The carrier shuts four live contacts into a 690 V busbar plug from behind, with 10 mm creepage between them, and pulls them off the bars with 50 N. It stops upside-down fitting against 80 N.

Datum: housing front centre; x right, y rearward, z up; mm.
- Contacts: axes (x, z) ±(-13.5, 11.55), ±(-4.5, 3.85). Each 6.5 high, 2.0 outboard to 3.9 inboard, inboard corners R2.5. The web, beyond 2.1 inboard, ends at y 20.2; arms, to 1.4 inboard, run on.
- Housing: front wall y 1.3; room 33.7 x 36.65 at y 18; rib 1 wide, x 10.2, to z 16.7. Posts, 6.86 high, 0.4 outboard to 4.08 inboard, end at y 10. Side windows 10 high, z 3 right, -3 left; rear edge y 9.5 at x ±18, leaning 20°.
- Cover: face y 22; inverted-T slot 7.2 wide, x 4.3, z 13.5 to 18.2, 15 deep.

Yearly need: 30,000.

Insulation and pull decide the shape: a 1.2 mm floor with a closed tube round each contact, walls 0.7–1 mm. The tubes stand on the housing's front wall and go on 3 mm behind the floor as towers, which lengthen the surface path between poles.  A shoulder in each tube, 0.3 mm behind the contact's web, pulls it off the bar.

Two snap arms, 1 mm thick, carry barbs that lean 20 degrees, so a pull draws them outward. Snapping in strains them about 1.5%, once. Ribs brace the floor between the inner tubes and the arms.

The T key reaches y 36. A strut behind it, 8.7 x 0.92 mm at its thin end, takes a wrong push to the front wall at 80 / 8.0 = 10 MPa. The floor's notch clears the housing's rib one way up only.

I mould it in PA6-GF30 V0. Pockets along the draw and barbs outside the floor's edge need only two mould halves.

The model, in CadQuery:

```python
"""Carrier."""

from math import atan2, degrees, hypot, radians, tan
import cadquery as cq

DRAFT = 0.5  # on all mouldings, also on the housing's top
SLOPE = tan(radians(DRAFT))
LEAD_IN, THIN_LEAD_IN = 0.3, 0.2  # chamfers where pieces find each other
STEP_X, BAR_PITCH = 9, 7.7
POLES = [((i - 1.5) * STEP_X, (1.5 - i) * BAR_PITCH, 0 if i < 2 else 180) for i in range(4)]
WIDTH = 36
HEIGHT = 45.5
DEPTH = 38
BODY_DEPTH = 22
FRONT_WALL = 1.3
PLATE = 1.4
SLIT = 1.6
TONGUE_X = 10.2
TONGUE_RIB, TONGUE_H = 1, 2.8  # the housing's rib, which lets the carrier in one way up only
EYE_Y = FRONT_WALL
EYE_L = 8.2
EYE_Z = 3
BACK_HOOK = 20  # the side windows' rear edges and the barbs lean, so that a pull draws the barbs in deeper
JAW_R = 0.7
JAW_W = 3.4
JAW_H = 5.4
LEAD_D = 4.2
WEB_END_Y = 20.2
BEND_X = LEAD_D / 2 - JAW_R  # the lead lies on the web; the flanges reach from here to EDGE_X
EDGE_X = BEND_X - JAW_W
SPRING_T, SPRING_R, SPRING_PLAY = 0.5, 2, 0.05
SPRING_H = JAW_H + 2 * (SPRING_PLAY + SPRING_T)
FLOOR_Y, FLOOR_T, FLOOR_W, FLOOR_H, FLOOR_R = 17.6, 1.2, 33.3, 36.6, 0.5
TUBE_WALL, FLOAT_X, FLOAT_Z, END_PLAY = 1, 0.15, 0.08, 0.3
TOWER_Y = BODY_DEPTH - 0.2  # the towers stay inside the rim, clear of the busbar cover
SNAP_W, SNAP_T, SNAP_END_Y, SNAP_NOSE, BARB, BARB_LAND = 9.4, 1, 5, 0.1, 0.9, 0.6
BARB_Y = EYE_Y + EYE_L - 0.6  # short of the window's edge, so that it always snaps home
BRACE_END_X, BRACE_Y = 13.5, 8  # ribs that keep the floor flat between tubes and snap arms
KEY_X, KEY_TOP, KEY_W, KEY_END_Y = 4.3, 18.1, 1.6, 36
KEY_H, FOOT_W, STRUT_W, STRUT_Z, RIB = 4.5, 7, 9, 15.6, 1.2


def roof(y, below=0):
    """Height of the housing's drafted top at y, or of a level below it."""
    return HEIGHT / 2 - (DEPTH - y) * SLOPE - below


def across(y):
    """The x, z plane at y; its normal points to the front."""
    return cq.Workplane("XZ", origin=(0, y, 0))


def placed(part, x, z, turn):
    """The part, turned about the y axis and moved to x, z."""
    return part.rotate((0, 0, 0), (0, 1, 0), turn).translate((x, 0, z))


def spring_outline(y, wider=0):
    """The backing spring's outline at y with room to float, rounded on the side of the jaw's web."""
    left = EDGE_X - FLOAT_X - wider
    top = SPRING_H / 2 + FLOAT_Z + wider
    radius = SPRING_R + SPRING_T + FLOAT_Z + wider
    return (
        across(y)
        .moveTo(left, -top)
        .lineTo(BEND_X, -top)
        .tangentArcPoint((radius, radius))
        .lineTo(BEND_X + radius, top - radius)
        .tangentArcPoint((-radius, radius))
        .lineTo(left, top)
        .close()
    )


BODY_TOP = PLATE + SLIT
EYES = [(side, side * EYE_Z) for side in (-1, 1)]
TONGUE_Z = roof(BODY_DEPTH, BODY_TOP) - 0.1
POCKET_DRAFT = (TOWER_Y - FRONT_WALL) * SLOPE


def carrier_pocket():
    """The room for one contact. A shoulder at its rear end pulls the jaw off the bar."""
    pocket = spring_outline(FRONT_WALL, POCKET_DRAFT).extrude(FRONT_WALL - TOWER_Y, taper=DRAFT)
    mouth = spring_outline(FRONT_WALL, POCKET_DRAFT + THIN_LEAD_IN).extrude(-2 * LEAD_IN, taper=30)
    shoulder = (
        cq.Workplane()
        .box(JAW_W, JAW_W, 2 * SPRING_H, centered=(False, False, True))
        .translate((BEND_X + 2 * FLOAT_X, WEB_END_Y + END_PLAY, 0))
    )
    return pocket.union(mouth).cut(shoulder)


def snap_arm():
    """The carrier's right snap arm; its hooked barb stands outside the floor's edge."""
    edge, root_y = FLOOR_W / 2, BARB_Y - BARB * tan(radians(BACK_HOOK))
    arm = (
        cq.Workplane("XY")
        .polyline([
            (edge - SNAP_T, FLOOR_Y),
            (edge - SNAP_T + (FLOOR_Y - SNAP_END_Y) * SLOPE, SNAP_END_Y),
            (edge - SNAP_NOSE, SNAP_END_Y),
            (edge + BARB, BARB_Y - BARB_LAND),
            (edge + BARB, BARB_Y),
            (edge + (FLOOR_Y - root_y) * SLOPE, root_y),
            (edge, FLOOR_Y),
        ])
        .close()
        .extrude(SNAP_W, both=True)
    )
    return arm.intersect(across(FLOOR_Y).rect(2 * WIDTH, SNAP_W).extrude(FLOOR_Y, taper=DRAFT))


pocket, arm, back = carrier_pocket(), snap_arm(), FLOOR_Y + FLOOR_T

# floor, with a notch for the housing's rib
notch_h = TONGUE_H + LEAD_IN
carrier = (
    across(back)
    .rect(FLOOR_W, FLOOR_H)
    .extrude(FLOOR_T)
    .edges("|Y")
    .fillet(FLOOR_R)
    .cut(
        across(back)
        .center(TONGUE_X, TONGUE_Z - notch_h / 2)
        .rect(TONGUE_RIB + 2 * LEAD_IN, notch_h)
        .extrude(FLOOR_T)
    )
)

# a closed tube for each pole, tied by a diagonal rib; they stand on the housing's front wall
end_x, end_z = POLES[-1][:2]
carrier = carrier.union(
    across(FLOOR_Y)
    .transformed(rotate=(0, 0, degrees(atan2(end_z, end_x))))
    .rect(2 * hypot(end_x, end_z), TUBE_WALL)
    .extrude(FLOOR_Y - FRONT_WALL, taper=DRAFT)
)
# the tubes go on behind the floor as towers, which lengthen the creepage path
for start, end in ((FLOOR_Y, FRONT_WALL), (back, TOWER_Y)):
    tube = spring_outline(start).offset2D(TUBE_WALL).extrude(start - end, taper=DRAFT)
    for x, z, turn in POLES:
        carrier = carrier.union(placed(tube, x, z, turn))

# a brace from each inner tube to the far snap arm
for side, z in EYES:
    carrier = carrier.union(
        across(FLOOR_Y)
        .center(side * (BRACE_END_X - STEP_X / 2) / 2, z)
        .rect(BRACE_END_X + STEP_X / 2, RIB)
        .extrude(FLOOR_Y - BRACE_Y, taper=DRAFT)
    )

for x, z, turn in POLES:
    carrier = carrier.cut(placed(pocket, x, z, turn))

# T-shaped key against upside-down fitting
key_foot = (
    across(back)
    .center(KEY_X, KEY_TOP - KEY_H + RIB / 2)
    .rect(FOOT_W, RIB)
    .extrude(back - KEY_END_Y, taper=DRAFT)
)
key = (
    across(back)
    .center(KEY_X, KEY_TOP - KEY_H / 2)
    .rect(KEY_W, KEY_H)
    .extrude(back - KEY_END_Y, taper=DRAFT)
    .union(key_foot)
    .edges(">Y")
    .chamfer(LEAD_IN)
)
carrier = carrier.union(key)

# strut that leads a wrong push on the key to the front wall
carrier = carrier.union(
    across(FLOOR_Y)
    .center(KEY_X, STRUT_Z)
    .rect(STRUT_W, RIB)
    .extrude(FLOOR_Y - FRONT_WALL, taper=DRAFT)
)

for side, z in EYES:
    carrier = carrier.union(placed(arm, 0, z, 90 - 90 * side))

result = carrier
```
